We need a metal end piece that joins a wirewound resistor to a copper wire terminal.

Measure from the resistor's end face, outward. The resistor has an M4 thread, 7 mm deep. A spring washer 0.9 mm thick and 7.6 mm across lies on the end face. An insulating sleeve with a 13 mm bore surrounds the resistor and ends 7 mm beyond that face; the end piece should stay inside it. The terminal is a 2.2 mm wire on the axis, soldered in before the piece is screwed to the resistor.

It carries 2.2 A rms, and the resistor's end may reach 150 °C. The cable on the terminal pulls with up to 5 N. The yearly number is 900.

A small round part with a thread and a bore is turned from bar. Brass C360 cuts cleanly, conducts and takes solder; it is nickel-plated.

The M4 spigot is 6.4 mm long: 0.9 mm for the washer and 5.5 mm of thread in the resistor, so it cannot bottom in the 7 mm hole. The nose is 8 mm across, enough to cover the washer, and 6 mm long. With the washer it ends at 6.9 mm, just inside the sleeve.

A 2.4 mm bore, 4.5 mm deep, leaves 0.1 mm all round the wire for solder. The bore is blind and its drill point ends about 0.8 mm short of the shoulder, so solder cannot run into the thread. The solder must stay solid well above 150 °C; tin-antimony does. The ends have 0.6 mm radii.

The part in OpenSCAD (millimetres):

```openscad
// Ferrule. The origin is on the nose's shoulder, 0.9 mm outward from the resistor's end face, and Z points into the resistor.

$fn = 96;

TAP_D = 4;
NOSE_D = 8;
NOSE_H = 6;
NOSE_EDGE = 0.6;
NOSE_HOLE = 2.4;
NOSE_DEPTH = 4.5;
SCREWED_L = 5.5;
SPRING_T = 0.9;
POINT = 0.3;  // a drill's point, in diameters
eps = 0.01;

// The room that a drill of 118 degrees leaves, from the origin upward.
module drill_hole(d, depth) {
    rotate_extrude()
        polygon([[0, -eps], [d / 2, -eps], [d / 2, depth], [0, depth + POINT * d]]);
}

// A pin from the origin upward, with its top edge rounded.
module round_pin(d, h, edge) {
    rotate_extrude()
        polygon(concat(
            [[0, 0], [d / 2, 0]],
            [for (i = [0:24])
                let (a = 90 * i / 24)
                [d / 2 - edge + edge * cos(a), h - edge + edge * sin(a)]],
            [[0, h]]
        ));
}

difference() {
    union() {
        translate([0, 0, -eps])
            round_pin(TAP_D, SCREWED_L + SPRING_T + eps, NOSE_EDGE);
        mirror([0, 0, 1])
            round_pin(NOSE_D, NOSE_H, NOSE_EDGE);
    }
    translate([0, 0, -NOSE_H])
        drill_hole(NOSE_HOLE, NOSE_DEPTH);
}
```
